- Low back wall behind the deck of a welding cart; it stops tools and cable from sliding off.
- Datum: deck top, z = 0. The panel stands there on the edge of the cabinet's 1.5 mm rear sheet, in line with it.
- Sides: two posts with inner faces 620 mm apart. The panel's front face lies 9 mm behind the posts' front faces.
- Top: a 25 mm square push rail, its underside at z = 215 and its corners rounded to 4.5 mm. The rail's front face lies 10.5 mm behind the posts' front faces.
- The rail takes the pushing; the panel sees only knocks from loose items.
- Spatter and dust. 150 a year.

Posts, deck and rail frame the panel on all four sides, so it needs no flanges of its own. A flat rectangle of DC01 sheet, laser cut, is enough. At 1.5 mm it fills the space between its front plane and the rail's face, and continues the rear sheet below it.

The width is the full 620 mm between the posts, to which it is welded.

The height is the one real choice. Cut to 215 mm, the top edge would end at the rail's rounded corner and leave a gap to bridge with weld. At 221 mm it laps the rail by 6 mm: 4.5 for the rounding and 1.5 on the flat face, so the edge lies against steel.

The part in FreeCAD (millimetres):

```python
"""Upstand panel. It laps the push rail's lower corner.

Drawn lying flat: x runs from post to post, y up from the deck top, and z rearward from the front face.
"""

import FreeCAD as App
import Part
from FreeCAD import Vector

CART_W = 740
DECK_Z = 708
UPSTAND_Z = 956
SKIN = 1.5
REAR_POST_W = 60
REAR_RAIL = 25
POST_CAP_H = 8

width = CART_W - 2 * REAR_POST_W
height = UPSTAND_Z - POST_CAP_H - REAR_RAIL + 6 - DECK_Z
thickness = SKIN

sheet = Part.makeBox(width, height, thickness)

result = sheet
Part.show(result)
```
